This base is the floor of a tilting cradle that carries a panning camera head on a robot's mast. Five a year.

Datum: centre of the underside, on the pan axis; mm. The base's top is at height 10.

- Uprights at both ends, outer faces at x ±95.5: 3 mm dowels at x ±91.5, y ±10.
- Corner plates on the front and back faces, y ±25: M3 at x ±71, ±86, height 5.
- Pan pedestal: 42 mm foot, its underside at height 8.5; four M3 threads on an 18 mm radius, 30 degrees either side of the x axis. Its motor, 13 mm across, hangs through.
- Tilt-motor bracket: M4 threads at (64.5, 6) and (79, 6); it must shift 5 mm along y to tension a belt.
- Cable clip: M3 in the back face at x 46, height 5.
- Load: 50 N at the middle in a jolt. Low mass helps the tilt motor.

Everything on the cradle refers to this piece, so it is milled from 6061-T6 flat bar, 191 x 50 x 10 mm. The 10 mm height leaves room for M3 threads in the edges; those follow in a jig.

The pedestal sits in a 42 mm recess, 1.5 mm deep, which centres it, and a 20 mm hole lets its motor through. Its screws come from below, with their heads sunk. For the belt, the two bracket holes are slots with 5 mm of travel, stepped to 8 mm width below so the screw heads stay inside.

Two pockets from underneath leave a 3 mm skin and 12 mm ribs. With 25 N at each end, the middle sees 25 x 91.5 = 2.3 N m; beside the 20 mm hole 330 mm3 is left, so the stress is 7 MPa. The pockets are of different length, as the slots take up the +x end.

The model, in CadQuery:

```python
"""Cradle base."""

import math
import cadquery as cq

BOTH = (-1, 1)
PITCH = {1.6: 0.35, 2: 0.4, 2.5: 0.45, 3: 0.5, 4: 0.7, 5: 0.8, 6: 1.0}  # ISO metric coarse
CLEAR = {1.6: 1.8, 2: 2.4, 2.5: 2.9, 3: 3.4, 4: 4.5, 5: 5.5, 6: 6.6}  # ISO 273 medium
CORNERS = [(sx, sy) for sx in BOTH for sy in BOTH]  # right front, right rear, left front, left rear
CRADLE_Z = 650
CRADLE_HALF = 95.5
FRAME_DEPTH = 50
BASE_T = 10
UPRIGHT_T = 8
GUSSET_BASE = (9.5, 24.5)
DOWEL = (3, 12)
DOWEL_Y = 10
BRACKET_SCREWS, BELT_TAKE_UP = ((64.5, 6), (79, 6)), 5
LOOP_CLIP_X = 34
CLIP_REACH = 12
PEDESTAL_D = 42
PEDESTAL_Z = CRADLE_Z + BASE_T - 1.5
PEDESTAL_BOLT_R = 18


def polar(r, angle):
    return r * math.cos(math.radians(angle)), r * math.sin(math.radians(angle))


def square_of(a, b=None):
    return [(sx * a, sy * (b or a)) for sx, sy in CORNERS]


def tap(body, xs, sy, m, depth):
    """A blind thread, drilled three pitches deeper."""
    side = cq.Workplane("XZ", origin=(0, sy * FRAME_DEPTH / 2, BASE_T / 2))
    spots = [(x, 0) for x in xs]
    for d, length in ((m, depth), (m - PITCH[m], depth + 3 * PITCH[m])):
        body = body.cut(side.pushPoints(spots).circle(d / 2).extrude(sy * length, combine=False))
    return body


def frame_base(half):
    """Origin on the underside."""
    body = (
        cq.Workplane("XY")
        .box(2 * half, FRAME_DEPTH, BASE_T, centered=(True, True, False))
        .pushPoints(square_of(half - UPRIGHT_T / 2, DOWEL_Y))
        .circle(DOWEL[0] / 2)
        .cutBlind(BASE_T)
    )
    for sy in BOTH:
        body = tap(body, [sx * (half - x) for sx in BOTH for x in GUSSET_BASE], sy, 3, 7)
    return body


PEDESTAL_BOLTS = [polar(PEDESTAL_BOLT_R, a) for a in (30, 150, 210, 330)]

base = frame_base(CRADLE_HALF)
for x, length in ((-56, 56), (42, 28)):
    window = (
        cq.Workplane("XY", origin=(x, 0, 0))
        .box(length, 26, BASE_T - 3, centered=(True, True, False))
        .edges("|Z")
        .fillet(7)
    )
    base = base.cut(window)

base = (
    base.copyWorkplane(cq.Workplane("XY", origin=(0, 0, BASE_T)))
    .cboreHole(20, PEDESTAL_D, CRADLE_Z + BASE_T - PEDESTAL_Z)
    .copyWorkplane(cq.Workplane("XY"))
    .pushPoints(PEDESTAL_BOLTS)
    .circle(CLEAR[3] / 2)
    .cutBlind(BASE_T)
    .pushPoints(PEDESTAL_BOLTS)
    .circle(6.5 / 2)
    .cutBlind(3.5)
    # the bracket slides back in them to tension the belt
    .pushPoints(BRACKET_SCREWS)
    .slot2D(BELT_TAKE_UP + CLEAR[4], CLEAR[4], 90)
    .cutBlind(BASE_T)
    .pushPoints(BRACKET_SCREWS)
    .slot2D(BELT_TAKE_UP + 8, 8, 90)
    .cutBlind(4.4)
)
base = tap(base, [LOOP_CLIP_X + CLIP_REACH], 1, 3, 7)

result = base
```
